A switch holder is clamped to the outside of a round tower from within. This piece is the inner half of the clamp. Radii run from the tower's axis; heights from the middle of the slit.

- A slit 3.5 mm high separates tower and cap. Both have an inner wall of 10.7 mm radius.
- The channel behind them runs from −5.65 to +5.65, and in to 7.15 mm radius.
- An M3 screw comes through the slit at height 0, ends at 7.6 mm radius and pulls outward.
- Two ears of the holder stand in the slit, 7.4 mm apart, and must keep this piece from turning.
- With the screw slack, it slides round the tower with the holder. It can't be reached once the cap is on, so the screw must always find it.
- Two per actuator, so 3,000 a year.

The piece is a nut that bridges a slit, so it needs thread, reach and a face that fits the wall. A 6061 extrusion supplies the outline, with one side curved to 10.7 mm radius. Sawing to length leaves only the hole to drill and tap.

It is 10.8 mm high, so it overlaps tower and cap by 3.65 mm each and loads both. In the 11.3 mm channel it can shift only 0.25 mm either way, which keeps its hole in front of the screw. A width of 7 mm leaves 0.2 mm to each ear.

At the middle it is 3.2 mm thick, which leaves about five turns of M3 behind the countersink. Its back stands at 7.5 mm radius, 0.35 mm clear of the channel's inner wall, so it slides freely. A countersink of 4.2 mm guides the screw in. Tumbling takes off the saw burrs, which would scratch the plastic.

The model, in FreeCAD:

```python
"""Clamp block."""

import math
import FreeCAD as App
import Part
from FreeCAD import Vector

M3 = (3, 0.5)
TOWER_BORE = 21.4
CLAMP_W, CLAMP_T, CLAMP_H, CLAMP_SINK_D = 7, 3.2, 10.8, 4.2  # in its channel it stays within 0.25 of its screw's height


def clamp_outline(z):
    r = TOWER_BORE / 2
    x_in = r - CLAMP_T
    y = CLAMP_W / 2
    x_out = math.sqrt(r**2 - y**2)
    low, high = Vector(x_out, -y, z), Vector(x_out, y, z)
    sides = Part.makePolygon([high, Vector(x_in, y, z), Vector(x_in, -y, z), low])
    arc = Part.Arc(low, Vector(r, 0, z), high).toShape()
    return Part.Face(Part.Wire(sides.Edges + [arc]))


# bridges the gap inside tower and cap
clamp = clamp_outline(-CLAMP_H / 2).extrude(Vector(0, 0, CLAMP_H))

# 90 degree countersink, open toward +x; both cutters run 1 mm past the block
out = Vector(1, 0, 0)
sink_r = CLAMP_SINK_D / 2
hole = Part.makeCylinder(M3[0] / 2, CLAMP_T + 2, Vector(TOWER_BORE / 2 - CLAMP_T - 1, 0, 0), out)
sink = Part.makeCone(0, sink_r + 1, sink_r + 1, Vector(TOWER_BORE / 2 - sink_r, 0, 0), out)
clamp = clamp.cut(hole).cut(sink)

result = clamp
Part.show(result)
```
